- This is the thumb lever of a pocket nail clipper. From a push of at most 50 N it must pull a pin up with 450 N while pressing the upper jaw down, closing the two by 2.4 mm.
- Datum: the axis on which it turns in the pin's notch, which is 1.9 mm wide with a round seat and open to the front.
- Pin: 4.4 mm shank, from 1.7 mm ahead of the axis to 2.7 mm behind it, its top 2.2 mm above.
- Upper jaw: flat top 0.9 mm below the axis, to 4.7 mm behind it, then falling away at 4.8°. At rest the lever lies on the flat.
- Storage: it flips over the pin's top and turns half a turn with the pin. Its end then rests on a rivet 66 mm behind the axis and 3.3 mm below it, and may not pass 71.5 mm.
- Bathroom damp, bare thumbs; 500,000 a year.

Leverage and folding fight over the same few millimetres. The lever must swing over the pin, whose farthest corner is 3.3 mm from the axis, so the 5 mm window runs back into the bend and the cam starts just behind it, at 5.6 mm. With the thumb at about 69 mm that gives about 11:1, or 41 N before friction.

It is stamped from 1.8 mm stainless 420 and hardened. The cam is a teardrop pressed 0.9 mm deep, with an R2.5 face that keeps the arm between 5.6 and 5.8 mm through most of the 23.5° stroke.

A crossbar 1.7 mm high joins the fork's prongs. It carries 450 N at about 670 MPa with its ends taken as free. The window's inner corners have R1.5 to ease the stress.

The handle rises at 38°, so it is still well clear of the body when the jaws meet. At 66.5 mm long it folds just inside the limit. Its long edges are rounded 0.4 mm for the thumb.

The part in FreeCAD (millimetres):

```python
"""Lever. The origin is the corner between nose and handle, 5.5 behind the crossbar's axis along the nose; z halves the bend, so the nose slopes down to the rear at 19 degrees."""

import math

import FreeCAD as App
import Part
from FreeCAD import Vector

LEVER_SHEET = 1.8
LEVER_BEND, LEVER_RADIUS = 38, 4
NOSE_LENGTH, PRONG = 5.5, 1.8  # corner to crossbar, crossbar to front
PRONG_CORNER, SIDE_RADIUS, EDGE_ROUND = 1.2, 30, 0.4
HANDLE_LENGTH, TIP_CROWN, TIP_CORNER = 66.5, 1, 1.2
TIP_LEAN = 10  # the rim is trimmed after bending, so the end is not quite square
PRONG_WIDTH, HANDLE_WIDTH, TIP_WIDTH = 11.5, 14, 9.6
WINDOW_WIDTH, WINDOW_END, WINDOW_CORNER = 5, -0.4, 1.5
BAR_D, BAR_FLATS = 1.7, 1.5  # coined round above and below; its flash is cut off at the flats
DENT_X, DENT_DEPTH, DENT_RADIUS = 6, 0.9, 1.8  # the teardrop's narrow end
DENT_TAPER, DENT_DIVE = 20, 3  # its half angle, and the slope of its floor
HEEL_X, HEEL_RADIUS, HEEL_ANGLE = 5.6, 2.5, 30  # from the crossbar to the lug's cam face, which is straight across and behind the window
COS, SIN = math.cos(math.radians(LEVER_BEND / 2)), math.sin(math.radians(LEVER_BEND / 2))
X_AXIS, Y_AXIS, Z_AXIS = Vector(1, 0, 0), Vector(0, 1, 0), Vector(0, 0, 1)
HANDLE = App.Placement(Vector(0, 0, 0), App.Rotation(Y_AXIS, -LEVER_BEND / 2))
NOSE = App.Placement(
    Vector(-NOSE_LENGTH * COS, 0, NOSE_LENGTH * SIN), App.Rotation(Y_AXIS, LEVER_BEND / 2)
)  # its origin is on the crossbar's axis


def upright_edges(solid):
    return [edge for edge in solid.Edges if abs(edge.tangentAt(edge.FirstParameter).z) > 0.99]


def nearest_edge(solid, point):
    return min(solid.Edges, key=lambda edge: edge.CenterOfMass.distanceToPoint(point))


def crowned_strip(half, length, corner):
    """A symmetric outline through the points of one side, closed by an arc at x = length."""
    sides = [Vector(x, -y, 0) for x, y in half[::-1]] + [Vector(x, y, 0) for x, y in half]
    crown = Part.Arc(sides[-1], Vector(length, 0, 0), sides[0]).toShape()
    wire = Part.Wire(Part.makePolygon(sides).Edges + [crown])
    strip = Part.Face(wire).extrude(Vector(0, 0, LEVER_SHEET))
    tip = [edge for edge in upright_edges(strip) if edge.CenterOfMass.x > length / 2]
    return strip.makeFillet(corner, tip)


def teardrop(wall):
    """The dent in the lever; with a wall, the cam lug that it raises below. The heel's profile forms the floor of both."""
    centre = HANDLE.multVec(Vector(DENT_X, 0, LEVER_SHEET / 2 - DENT_DEPTH + DENT_RADIUS))
    dive = DENT_TAPER + DENT_DIVE - LEVER_BEND / 2
    radius = DENT_RADIUS + wall
    end = math.radians(90 - DENT_TAPER)
    taper = math.radians(DENT_TAPER)
    nose = Vector(radius, 0, 0)
    middle = Vector(radius * math.cos(end / 2), 0, radius * math.sin(end / 2))
    shoulder = Vector(radius * math.cos(end), 0, radius * math.sin(end))
    mouth = shoulder + Vector(-math.cos(taper), 0, math.sin(taper)) * (2 * DENT_X)
    profile = Part.Wire(
        [Part.Arc(nose, middle, shoulder).toShape()]
        + Part.makePolygon([shoulder, mouth, Vector(mouth.x, 0, 0), nose]).Edges
    )
    drop = Part.Face(profile).revolve(Vector(0, 0, 0), X_AXIS, 360)
    drop.Placement = App.Placement(centre, App.Rotation(Y_AXIS, dive))

    heel_radius = HEEL_RADIUS - LEVER_SHEET + wall
    angle = math.radians(HEEL_ANGLE)
    floor = LEVER_SHEET / 2 - wall
    start = Vector(HEEL_X, -HANDLE_WIDTH, floor)
    middle = start + Vector(math.sin(angle / 2), 0, 1 - math.cos(angle / 2)) * heel_radius
    cam = start + Vector(math.sin(angle), 0, 1 - math.cos(angle)) * heel_radius
    rear = cam + Vector(math.cos(angle), 0, math.sin(angle)) * (2 * DENT_X)
    top = Vector(0, -HANDLE_WIDTH, HANDLE_WIDTH)
    profile = Part.Wire(
        [Part.Arc(start, middle, cam).toShape()]
        + Part.makePolygon([cam, rear, top, Vector(0, -HANDLE_WIDTH, floor), start]).Edges
    )
    heel = Part.Face(profile).extrude(Vector(0, 2 * HANDLE_WIDTH, 0))
    heel.Placement = NOSE

    drop = drop.common(heel)
    if wall:
        above = Part.makeBox(
            4 * HANDLE_WIDTH,
            4 * HANDLE_WIDTH,
            2 * HANDLE_WIDTH,
            Vector(-2 * HANDLE_WIDTH, -2 * HANDLE_WIDTH, LEVER_SHEET / 2),
        )
        above.Placement = HANDLE
        drop = drop.cut(above)
    return drop


def lever_form():
    """The strip as the form die leaves it: nose bent, teardrop pressed."""
    half = LEVER_SHEET / 2
    corner = half / COS
    front = [NOSE.multVec(Vector(-PRONG, -HANDLE_WIDTH, z)) for z in (half, -half)]
    back = [
        HANDLE.multVec(Vector(HANDLE_LENGTH + LEVER_SHEET, -HANDLE_WIDTH, z)) for z in (half, -half)
    ]
    profile = Part.makePolygon([
        front[0],
        Vector(0, -HANDLE_WIDTH, corner),
        back[0],
        back[1],
        Vector(0, -HANDLE_WIDTH, -corner),
        front[1],
        front[0],
    ])
    form = Part.Face(profile).extrude(Vector(0, 2 * HANDLE_WIDTH, 0))
    form = form.makeFillet(LEVER_RADIUS, [nearest_edge(form, Vector(0, 0, corner))])
    form = form.makeFillet(LEVER_RADIUS + LEVER_SHEET, [nearest_edge(form, Vector(0, 0, -corner))])
    return form.fuse(teardrop(LEVER_SHEET)).removeSplitter().cut(teardrop(0)).removeSplitter()


def lever_outline():
    """The flat lever; x runs from the bend to the tip."""
    half = [(-NOSE_LENGTH - PRONG, PRONG_WIDTH / 2), (0, HANDLE_WIDTH / 2), (HANDLE_LENGTH - TIP_CROWN, TIP_WIDTH / 2)]
    plan = crowned_strip(half, HANDLE_LENGTH, TIP_CORNER)
    bend = [edge for edge in upright_edges(plan) if abs(edge.CenterOfMass.x) < 1]
    plan = plan.makeFillet(SIDE_RADIUS, bend)
    return min(plan.Faces, key=lambda face: face.CenterOfMass.z)


def crossbar():
    flats = Part.makeBox(
        BAR_FLATS,
        HANDLE_WIDTH,
        LEVER_SHEET,
        NOSE.Base - Vector(BAR_FLATS, HANDLE_WIDTH, LEVER_SHEET) * 0.5,
    )
    bar = Part.makeCylinder(BAR_D / 2, WINDOW_WIDTH)
    bar.Placement = App.Placement(
        NOSE.Base - Vector(0, WINDOW_WIDTH / 2, 0), App.Rotation(X_AXIS, -90)
    )
    return bar.common(flats)


outline = lever_outline()
outline.Placement = HANDLE
lean = math.radians(LEVER_BEND / 2 - TIP_LEAN)
trim = Vector(-math.sin(lean), 0, math.cos(lean)) * HANDLE_WIDTH
blank = outline.extrude(trim).fuse(outline.extrude(trim * -1)).removeSplitter()

window = Part.makeBox(
    2 * NOSE_LENGTH,
    WINDOW_WIDTH,
    2 * NOSE_LENGTH,
    Vector(WINDOW_END - 2 * NOSE_LENGTH, -WINDOW_WIDTH / 2, -NOSE_LENGTH),
)
window = window.makeFillet(WINDOW_CORNER, upright_edges(window))

lever = lever_form().common(blank).removeSplitter()
front = min(lever.Faces, key=lambda face: face.CenterOfMass.x)
lever = lever.makeFillet(
    PRONG_CORNER, [edge for edge in front.Edges if abs(edge.CenterOfMass.y) > WINDOW_WIDTH / 2]
)
handle_normal = HANDLE.Rotation.multVec(Z_AXIS)
rims = [
    edge
    for face in lever.Faces
    if isinstance(face.Surface, Part.Plane) and abs(face.Surface.Axis.dot(handle_normal)) > 0.99999
    for edge in face.Edges
    if abs(edge.CenterOfMass.y) > TIP_WIDTH / 2
]
lever = lever.makeFillet(EDGE_ROUND, rims)
lever = lever.cut(window).fuse(crossbar()).removeSplitter()

result = lever
Part.show(result)
```
